Two of these hold a short belt conveyor above the steel deck of a machine, one on either side of its middle.

- Datum: the deck's top, under the belt's middle; y across the belt.
- Two aluminium rails, 40 mm wide, lie at y = ±240 mm with their undersides 130 mm up. Each has a slot there for M6 nuts.
- The deck has M5 threads at y = ±180 mm, in the same upright plane as the rail screws.
- The returning belt, 424 mm wide, passes 0.5 mm above the level of the rails' undersides.
- Conveyor and tray weigh about 35 kg. Somebody may push the conveyor along its length with 300 N.
- All screws must be reachable with the conveyor in place.
- 120 pieces a year.

One folded channel does the work of two posts and a cross tie. It is 520 mm long, so it ends flush with the rails' outer faces, 130 mm high, and has 44 mm flanges. The open side leaves room for a key at both rows of screws.

The push along the belt is the worst case, since it bends the web across its thickness. Each stand takes 150 N; as a cantilever that is 150 × 130 mm = 19.5 N m. The lower flange passes it on to only two screws. Spread at 45° from their heads, about 60 mm of the 3 mm sheet works at each (together W = 180 mm³), which gives 108 MPa. DC01 yields at 140 MPa or more, so it holds.

The holes are 6.6 mm for the rails and 5.5 mm for the deck, all 26 mm from the web's outer face. DC01 is laser-cut, folded and zinc plated. A whole upper flange would lie just under the belt, and the belt sags: it weighs about 1 kg a metre and runs 966 mm from drum to drum, so even at 1 kN of tension it hangs 10 N/m × 0.333 m × 0.633 m / (2 × 1000 N) = 1.05 mm down at the flange's free edge, where the gap would be 0.5 mm. The belt would drag over that cut edge.

So the upper flange and the top 10 mm of the web are cut away between the rails, over 440 mm. That gives the belt 10.5 mm of room above the web, where it hangs 10 N/m × 0.292 m × 0.674 m / (2 × 100 N) = 9.8 mm down even at only 100 N of tension. A tab 40 mm wide stays under each rail. If the rails hold the top upright, the two tabs (W = 120 mm³) take half the moment, 9.75 N m, at 81 MPa.

CAD program (OpenSCAD, mm):

```openscad
/* Conveyor stand. z = 0 is the deck's top and y = 0 the belt's middle, but x = 0 is the web's outer face, 200 mm along the belt from its middle; the flanges run toward -x, to that middle. */

$fn = 96;

TUBE = 40;
WAIST_Z = 642;
DECK_T = 5;
DECK_Z = WAIST_Z + TUBE / 2 + DECK_T;
SLOTTED = 40;
RAIL_Y = [-400, 80];
RAIL_Z = 837;
BELT_Y = (RAIL_Y[0] + RAIL_Y[1]) / 2;
RAIL_GAP = RAIL_Y[1] - RAIL_Y[0] - SLOTTED;
STAND_T = 3;
STAND_W = 44;
STAND_SCREW = 26;
STAND_SCREW_Y = 180;
BELT_ROOM = 10;  // cut off the top between the rails, where the returning belt sags
CLEAR = [[3, 3.4], [4, 4.5], [5, 5.5], [6, 6.6], [8, 9]];  // ISO 273

height = RAIL_Z - SLOTTED - DECK_Z;
length = RAIL_GAP + 2 * SLOTTED;
eps = 0.01;

// A channel open toward -x, with square bends of inside radius t.
module channel(width, height, t) {
    module core()
        translate([-2 * width, 2 * t])
            square([2 * width - 2 * t, height - 4 * t]);

    intersection() {
        difference() {
            offset(r = 2 * t) core();
            offset(r = t) core();
        }
        translate([-width, -eps])
            square([width + eps, height + 2 * eps]);
    }
}

module hole(d, depth)
    translate([0, 0, -eps])
        cylinder(d = d, h = depth + 2 * eps);

difference() {
    rotate([90, 0, 0])
        linear_extrude(length, center = true)
            channel(STAND_W, height, STAND_T);

    // leaves a tab under each rail
    translate([0, 0, height])
        cube([3 * STAND_W, RAIL_GAP, 2 * BELT_ROOM], center = true);

    for (y = [-STAND_SCREW_Y, STAND_SCREW_Y])
        translate([-STAND_SCREW, y, 0])
            hole(lookup(5, CLEAR), STAND_T);

    for (y = RAIL_Y)
        translate([-STAND_SCREW, y - BELT_Y, height - STAND_T])
            hole(lookup(6, CLEAR), STAND_T);
}
```
